A hot autoclave vessel stands in its cabinet on four legs, each joining the cylindrical shell, 230 mm in outside radius, to a steel rail of the frame. With the rail's top face as datum, the shell's lower edge is 132 mm up, and the felt round the shell leaves a slot 54 mm wide, open up to 194 mm, for the leg; an M8 stud stands on the rail 265 mm from the vessel's axis, and the leg's line crosses the 25 mm wide rail at 25° from square, meeting its inner edge at radius 251 mm. The vessel, loaded, weighs about 115 kg, and 500 N from someone leaning on the lid's front corner puts another 620 N on the nearest leg, 0.9 kN in all; the shell reaches 138 °C, the frame should stay cool, and 1,200 legs are needed a year.

This leg is an L of 4 mm stainless sheet, 50 mm wide, laser cut and bent once. Its upright lies against the shell and overlaps it by 60 mm for welding; its foot points outward over the rail, where the nut can be reached.

The weak place is the short piece of foot between the upright and the rail's inner edge, a lever of 19 mm. At 0.9 kN it bends with at most 900 × 19 / 133 = 129 MPa, under the yield of 304, about 210 MPa. In 3 mm sheet it would be about 230 MPa.

Stainless steel conducts heat badly, which helps here: with 110 °C between shell and rail, 16 × 0.0002 × 110 / 0.13 gives about 3 W a leg. The leg touches no steam, so 304 is enough. The stud's hole is 12 mm, 2 mm clear all round, because neither the vessel nor the frame is exact after welding.

The part in CadQuery (millimetres):

```python
"""Leg."""

import cadquery as cq

BASE_Z = 100
BASE_T = 3
FLOOR_Z = BASE_Z + BASE_T
TUBE = 25
BORE, WALL = 454, 3  # wall
R_OUT = BORE / 2 + WALL
LEG_W = 50
LEG_T = 4
LEG_TOP = 320
LEG_STUD_R = 265
LEG_Z = FLOOR_Z + TUBE

# Sheet bent to an inside radius of one thickness
leg = (
    cq.Workplane("XZ")
    .moveTo(R_OUT, LEG_TOP - LEG_Z)
    .lineTo(R_OUT, 2 * LEG_T)
    .tangentArcPoint((2 * LEG_T, -2 * LEG_T), relative=True)
    .lineTo(LEG_STUD_R + 15, 0)
    .lineTo(LEG_STUD_R + 15, LEG_T)
    .lineTo(R_OUT + 2 * LEG_T, LEG_T)
    .tangentArcPoint((-LEG_T, LEG_T), relative=True)
    .lineTo(R_OUT + LEG_T, LEG_TOP - LEG_Z)
    .close()
    .extrude(LEG_W / 2, both=True)
)
leg = leg.faces("<Z").workplane(origin=(LEG_STUD_R, 0, 0)).hole(12)

result = leg
```
